All positions are in mm along the axis, from the middle of the pinion.

- The shaft carries the belt pinion that rolls an X-ray C-arm, and links it to its motor pulley and safety brake.
- Pinion: bore 40, from −62 to 62, set screw at 56.5. Its belts pull sideways with 3.9 kN; peak torque 63 N m.
- Ball bearings: bore 40, from 173 to 188 on both sides. They tolerate little tilt, some 10 minutes at most.
- Pulley: bore 40, from 202 to 246, set screw at 239.
- Brake hub: bore 40, from −202 to −242, 50 N m.
- All three wheels take parallel keys 12 x 8 x 32; set screws press on the keys.
- Covers leave room from −246 to 248.
- It goes in endwise, with the pinion's key fitted, through ports of 48.
- 300 a year.

Tilt decides the diameter, not strength. With 3.9 kN in the middle of a 361 mm span, a 40 mm shaft bends by 3,900 × 361 / 4 / 6,283 = 56 MPa and tilts 4 minutes in its bearings. A 30 mm shaft would tilt 13 minutes, too much for them.

Every bore is 40 mm, so the shaft needs no steps. It is cut with an abrasive wheel from ground, hardened shafting, 488 mm long from −242 to 246, and keeps its bought surface. That is only a light fit in the bearings, so retaining compound must keep their inner rings from creeping round the shaft. Both ends get a 0.5 mm chamfer to enter the bearings.

Three keyseats, 12 mm wide and 5 mm deep, are milled with carbide cutters, which the hard skin needs, in one line at −222, 45 and 226. There each key lies wholly inside its hub, and the two set screws land on theirs. The keys stand 3 mm proud, so their corners reach a radius of 23.8 mm and just pass the 48 mm ports.

The model, in build123d:

```python
"""Roll shaft."""

import math
from build123d import *

ROLLER_REACH = 29
GROOVE_DEPTH = 26
C_HALF = 170
C_FLOOR = C_HALF - GROOVE_DEPTH
SLEEVE_HALF = C_FLOOR + ROLLER_REACH
CHEEK_T = 25
CHEEK_Y = SLEEVE_HALF + CHEEK_T
UP = (0, 0, 1)
FOOT = (1, 0, 0)


def outline(corners, grow=0):
    """A face through corners (u, v) or (u, v, radius), grown all round by grow."""
    if sum(a[0] * b[1] - a[1] * b[0] for a, b in zip(corners, corners[1:] + corners[:1])) < 0:
        corners = corners[::-1]
    points, bends, edges = [Vector(c[0], c[1]) for c in corners], [], []
    for k, corner in enumerate(corners):
        into, out = (points[k] - points[k - 1]).normalized(), (points[(k + 1) % len(points)] - points[k]).normalized()
        turn = math.atan2(into.cross(out).Z, into.dot(out))
        at = points[k] + Vector(into.Y + out.Y, -into.X - out.X) * (grow / (1 + into.dot(out)))
        r = corner[2] + grow * math.copysign(1, turn) if len(corner) > 2 else 0
        leg = max(r, 0) * math.tan(abs(turn) / 2)
        bends.append((at - into * leg, at + (out - into).normalized() * (r / math.cos(turn / 2) - r), at + out * leg) if leg else (at, at))
    for bend, following in zip(bends, bends[1:] + bends[:1]):
        if len(bend) == 3:
            edges.append(Edge.make_three_point_arc(*bend))
        if (following[0] - bend[-1]).length > 1e-6:
            edges.append(Edge.make_line(bend[-1], following[0]))
    return Face(Wire(edges))


def corners_of(u0, u1, v0, v1, r=0):
    return [(u, v, r) if r else (u, v) for u, v in ((u0, v0), (u1, v0), (u1, v1), (u0, v1))]


def rect(u0, u1, v0, v1, r=0):
    return outline(corners_of(u0, u1, v0, v1, r))


def centred(width, height, r=0, u=0, v=0):
    return rect(u - width / 2, u + width / 2, v - height / 2, v + height / 2, r)


def disc(d, u=0, v=0):
    return Face(Wire.make_circle(d / 2, Plane((u, v, 0))))


CUT = Mode.SUBTRACT


def plan(sketch, z0, z1, mode=Mode.ADD):
    """A sketch in x and y, extruded from z0 to z1."""
    extrude(Plane.XY.offset(z0) * sketch, amount=z1 - z0, dir=UP, mode=mode)


def front(sketch, x0, x1, mode=Mode.ADD):
    """A sketch in y and z, extruded from x0 to x1."""
    extrude(Plane.YZ.offset(x0) * sketch, amount=x1 - x0, dir=FOOT, mode=mode)


KEYS = {8: (2, 1), 14: (5, 2), 19: (6, 2.5), 25: (8, 3), 40: (12, 3)}  # DIN 6885 keys: width, height over the shaft
PULLEY_Y = CHEEK_Y + 4
ROLL_SHAFT_D = 40
KEY_LENGTH = 32
KEY_SEATS, KEY_DEPTH = (45, PULLEY_Y + 24, -CHEEK_Y - 24), 5  # of the pinion, the pulley and the brake
ROLL_SHAFT_ENDS, SHAFT_CHAMFER = (-CHEEK_Y - 44, PULLEY_Y + 44), 0.5

width = KEYS[ROLL_SHAFT_D][0]
with BuildPart() as shaft:
    plan(disc(ROLL_SHAFT_D), *ROLL_SHAFT_ENDS)
    chamfer(shaft.edges().filter_by(GeomType.CIRCLE), SHAFT_CHAMFER)
    for z in KEY_SEATS:
        front(centred(width, KEY_LENGTH, width / 2, 0, z), ROLL_SHAFT_D / 2 - KEY_DEPTH, ROLL_SHAFT_D, CUT)

result = shaft.part
```
